- Plain bearing for a throwing head that is rolled by hand, 90 degrees each way, about a fixed aluminium tube of 46 mm diameter. Two are used, facing opposite ways.
- Datum: front face of the clamp that holds the tube.
- The head is a plastic shell with two 50 mm holes: in a wall from 1 to 3.5 mm and in a rib from 24.9 to 27.6 mm.
- At 28.8 mm the tube has a shoulder of 52 mm diameter. Clamp face and shoulder also locate the head endwise; play 0.1 to 0.4 mm.
- The shell closes round the bushes in two halves.
- Load: up to 300 N on each, from the head's overhang, from pushes, and from a lock that presses sideways on the tube between the two.
- No grease, as balls pass close by. 6,000 a year.

Slow turning by hand, no grease and an aluminium partner point to PTFE: it does not stick after weeks at rest, so the head can be set finely. PTFE cannot be injection moulded, so the bush is turned from tube, bore and outside in one chucking.

Tube and holes leave a wall of just under 2 mm, with the bore at 46.1 mm. The shell's wall supports it over only 2.5 mm, so 300 N give 300 / (46 x 2.5) = 2.6 MPa, which PTFE bears without much creep. I make the bush 7 mm long all the same, so that it sits square on the tube while the halves close.

A 1 mm flange of 54 mm diameter takes the end thrust. One flange lies against the clamp, the other against the shoulder, and 0.2 mm of play remains. The bore's far end has a 0.4 mm lead for sliding it on. This serves the bush at the clamp; the one at the shoulder goes on first, flange ahead, and is started by the tube's rear end, which tapers from 46 to 44 mm.

The model, in build123d:

```python
"""Roll bush."""

from math import radians, sin, tan
from build123d import *

TOP = Plane.XY
SIDE = Plane.XZ
BARREL_D = 46
ROLL_BUSH = (50, 7, 54, 1)


def shape(*corners):
    """A sketch through corners (x, y), or (x, y, r) where the corner is rounded."""
    points, runs = [Vector(*c[:2]) for c in corners], []
    for k, (corner, p) in enumerate(zip(corners, points)):
        back, on = (points[k - 1] - p).normalized(), (points[(k + 1) % len(points)] - p).normalized()
        r, half = corner[2] if len(corner) > 2 else 0, radians(back.get_angle(on)) / 2
        runs.append([p + back * (r / tan(half)), p + (back + on).normalized() * (r / sin(half) - r), p + on * (r / tan(half))] if r else [p])
    edges = []
    for run, following in zip(runs, runs[1:] + runs[:1]):
        edges += [Edge.make_three_point_arc(*run)] if len(run) > 1 else []
        edges += [Edge.make_line(run[-1], following[0])] if (run[-1] - following[0]).length > 1e-6 else []
    face = Face(Wire(edges))
    return face if face.normal_at().Z > 0 else shape(*corners[::-1])


def spin(profile, plane=TOP, mode=Mode.ADD):
    """Revolves corners (radius, height) about the plane's normal."""
    revolve(plane.location * (SIDE.location * shape(*profile)), Axis(plane.origin, plane.z_dir), mode=mode)


d, length, flange_d, flange_t = ROLL_BUSH
r = BARREL_D / 2 + 0.05
with BuildPart() as bush:
    spin([(r, 0), (flange_d / 2, 0), (flange_d / 2, flange_t), (d / 2, flange_t), (d / 2, length), (r + 0.4, length), (r, length - 0.4)])

result = bush.part
```
